- The job: hold a servo motor's four M5 screws from the far side of an aluminium plate, and let the motor slide to tension its belt.
- Datum: the motor's axis. The screws sit 24.75 mm from it both ways and come through slots.
- It slides in a pocket 62.4 wide, 69.4 high and 8 deep, with R6.2 corners, and must move 3.5 mm up and down.
- An M3 screw from below, on the centre line and 3 mm above the pocket's floor, pulls it down with 98 N.
- The motor's 36 mm pulley should pass through, so that the motor comes off with its pulley on.
- Peak belt pull of 220 N is held by the clamped screws.
- Indoors, dry. 300 a year.

Threads that are tightened at every belt change last better in steel than in aluminium, so this is S235, laser-cut, drilled and tapped in a jig, and zinc plated.

It is 62 mm square with R6 corners. That leaves 0.2 mm each side in the pocket, so it slides without turning, and 3.7 mm above and below for the travel. At 6 mm thick the M5 threads engage for 1.2 diameters, and the M3 thread in the lower edge, halfway through the thickness, keeps 1.5 mm of steel on either side. It also lies at the 3 mm that the tension screw needs.

The middle is open, 40 mm across, so the 36 mm pulley passes with 2 mm all round. Below the opening 11 mm of plate remains, and the M3 thread runs right through it.

CAD program (CadQuery, mm):

```python
"""Nut plate.

The origin is on the motor's axis. z, called UP here, runs along that axis toward the motor; the plate's lower edge faces -y.
"""

from math import cos, radians
import cadquery as cq

MOTOR_CIRCLE = 70
MOTOR_HOLE = MOTOR_CIRCLE / 2 * cos(radians(45))
NUT_PLATE_W = 62
NUT_PLATE_T = 6
NUT_PLATE_R = 6
NUT_PLATE_BORE = 40

result = (
    cq.Workplane("XY")
    .box(NUT_PLATE_W, NUT_PLATE_W, NUT_PLATE_T, centered=(True, True, False))
    .edges("|Z")
    .fillet(NUT_PLATE_R)
    .faces(">Z")
    .workplane()
    .hole(NUT_PLATE_BORE)
    .faces(">Z")
    .workplane(origin=(0, 0, NUT_PLATE_T))
    .rarray(2 * MOTOR_HOLE, 2 * MOTOR_HOLE, 2, 2)
    .hole(5)
    .faces("<Y")
    .workplane(origin=(0, -NUT_PLATE_W / 2, NUT_PLATE_T / 2))
    .hole(3, NUT_PLATE_W / 2)
)
```
